An animatronic trunk is a chain of links. Two of these side plates make the first link, which the motor's rod drives. The datum is the root hinge, with x toward the next hinge.

- Hinge tubes of 22 mm pass through both plates at x = 0 and x = 268 mm and turn with the link.
- The rod's M8 bolt sits at (−230, 68), between the plates. The rod end there is 12 mm wide.
- A 14 mm stud at (268, −38) passes through both plates and pulls on a later link.
- The next link's plates straddle this pair, 30 mm apart inside.
- Rings of 84 mm inner radius or more slide on from the far end, to x = 75 and 200 mm.
- The rod pushes with up to 1,600 N, shared by both plates.
- 40 a year, in a damp hide.

The rod's bolt lies 240 mm from the root hinge, so the plate must be lever and link in one. Cutting both from a single sheet avoids a joint where the torque is highest.

The lever arm tapers toward the bolt. Its critical section lies about 30 mm from the hinge, where a hollow leaves it 26 mm wide. Each plate takes 800 N at 210 mm from there: 168 Nm. In 5 mm sheet that makes about 300 MPa, so S355 holds and mild steel would yield.

With 12 mm between the plates, the pair is 22 mm wide outside and leaves 4 mm on each side inside the next link. Holes of 22.2 and 14.3 mm let tubes and stud slip in for welding; the bolt's hole is 8.4 mm. A short horn below the far hinge carries the stud and reaches down only 50 mm, so the rings pass over it. One laser cut makes everything.

The model, in FreeCAD:

```python
"""Link plate 1."""

import math
import FreeCAD as App
import Part
from FreeCAD import Vector

PLATE = 5
LUG_R = 17
KNUCKLE_HOLE = 22.2
TRUNK_LINKS = ((268, -53.5), (320, -54), (245, -41.5), (130, -31))  # length and slope
TRUNK_HORNS = (50, 38, 26)
HORN_R = 12
TRUNK_LEVER = 240
TRUNK_LEVER_ANGLE = 110
STUD_DS, STUD_PLAY = (18, 14, 14), 0.3  # the studs' bodies, welded through both plates of a link


def polar(start, length, angle):
    return start[0] + length * math.cos(math.radians(angle)), start[1] + length * math.sin(math.radians(angle))


def slope(a, b):
    return math.degrees(math.atan2(b[1] - a[1], b[0] - a[0]))


def belt(*wheels):
    """The face inside a belt that runs anticlockwise round wheels (x, y, radius): a negative radius is a hollow corner."""
    outwards = []
    for (x0, y0, r0), (x1, y1, r1) in zip(wheels, wheels[1:] + wheels[:1]):
        outwards.append(slope((x0, y0), (x1, y1)) + math.degrees(math.asin((r0 - r1) / math.dist((x0, y0), (x1, y1)))) - 90)
    edges = []
    for i, (x, y, r) in enumerate(wheels):
        before, after = outwards[i - 1], outwards[i]
        turn = (after - before) % 360 if r > 0 else -((before - after) % 360)
        start, middle, end = [Vector(*polar((x, y), r, angle), 0) for angle in (before, before + turn / 2, after)]
        edges.append(Part.Arc(start, middle, end).toShape())
        x1, y1, r1 = wheels[(i + 1) % len(wheels)]
        edges.append(Part.LineSegment(end, Vector(*polar((x1, y1), r1, after), 0)).toShape())
    return Part.Face(Part.Wire(edges))


def plate(thickness, wheels, holes=()):
    """holes: (x, y, diameter)."""
    part = belt(*wheels).extrude(Vector(0, 0, thickness))
    for x, y, d in holes:
        part = part.cut(Part.makeCylinder(d / 2, thickness + 2, Vector(x, y, -1)))
    return part


(length, angle), hollow = TRUNK_LINKS[0], LUG_R + 20
lower = polar((length, 0), TRUNK_HORNS[1], TRUNK_LINKS[1][1] - 90 - angle)
upper = polar((0, 0), TRUNK_LEVER, TRUNK_LEVER_ANGLE - angle)
wheels = [(0, 0, LUG_R), (length - 55, -hollow, -20), (*lower, HORN_R),
          (length, 0, LUG_R), (-20, hollow, -20), (*upper, HORN_R)]
holes = [(0, 0, KNUCKLE_HOLE), (length, 0, KNUCKLE_HOLE), (*lower, STUD_DS[1] + STUD_PLAY), (*upper, 8.4)]

result = plate(PLATE, wheels, holes)
Part.show(result)
```
